- Needed: 400 a year, for a workstation cabinet. The part ties an end wall to the floor plate below or to the table top above; one design should serve both.
- Datum: the wall's inner face, and the cabinet's middle plane.
- Wall: 6 mm steel, flat for 340 mm either side of the middle.
- Floor plate: 10 mm thick, M8 threads 36 mm from the wall, at ±140 and ±260 mm.
- Table: five profiles, each 160 mm wide, side by side and centred. Their slots run square to the wall at ±20, ±60 and on at a pitch of 40. The slot's lip is 4.5 mm thick, its M8 nut 6.5.
- Every profile must be held.
- Load: 700 N pulling away from the wall, and up to 3 kN down when the table's load stands at this end.

Both jobs need a ledge with M8 holes along the wall, so one hole pattern can cover them. The rail is a flat strip of S235, 60 x 580 x 10 mm, laser cut and welded to the wall along its long edge.

Six 9 mm holes lie 36 mm from the wall at ±20, ±140 and ±260. At the floor the outer four meet the threads. At the top all six meet slots: two hold the middle profile, and one holds each of the others.

With 10 mm of thickness one screw serves both places. An M8 x 20 fills the floor plate's thread, and above it passes rail and lip and still takes 5.5 mm of the nut. Strength is ample: even at the inner edge, 3000 N at 60 mm bends the 580 x 10 mm section at the wall to about 19 MPa.

The model, in build123d:

```python
"""Wall rail. x and y count from the cabinet's middle, so the wall's inner face is x = 591; the rail's underside is z = 0."""

from build123d import *

LENGTH = 1200
PLATE = 10
WALL = 6
SETBACK = 3
END_X = LENGTH / 2 - SETBACK
RAIL_W, RAIL_L, RAIL_X, RAIL_Y = 60, 580, 555, (-260, -140, -20, 20, 140, 260)  # width, length, and the holes' places in x and y
CLEARANCE = {3: 3.4, 4: 4.5, 5: 5.5, 6: 6.6, 8: 9, 10: 11}
DOWN = (Align.CENTER, Align.CENTER, Align.MAX)


def drill(places, d, depth):
    """Holes along -z of each place, in the part that is being built."""
    with Locations(*places):
        Cylinder(d / 2, depth, align=DOWN, mode=Mode.SUBTRACT)


with BuildPart() as rail:
    with BuildSketch():
        with Locations((END_X - WALL - RAIL_W / 2, 0)):
            RectangleRounded(RAIL_W, RAIL_L, 2)
    extrude(amount=PLATE)
    drill([Pos(RAIL_X, y, PLATE) for y in RAIL_Y], CLEARANCE[8], PLATE)

result = rail.part
```
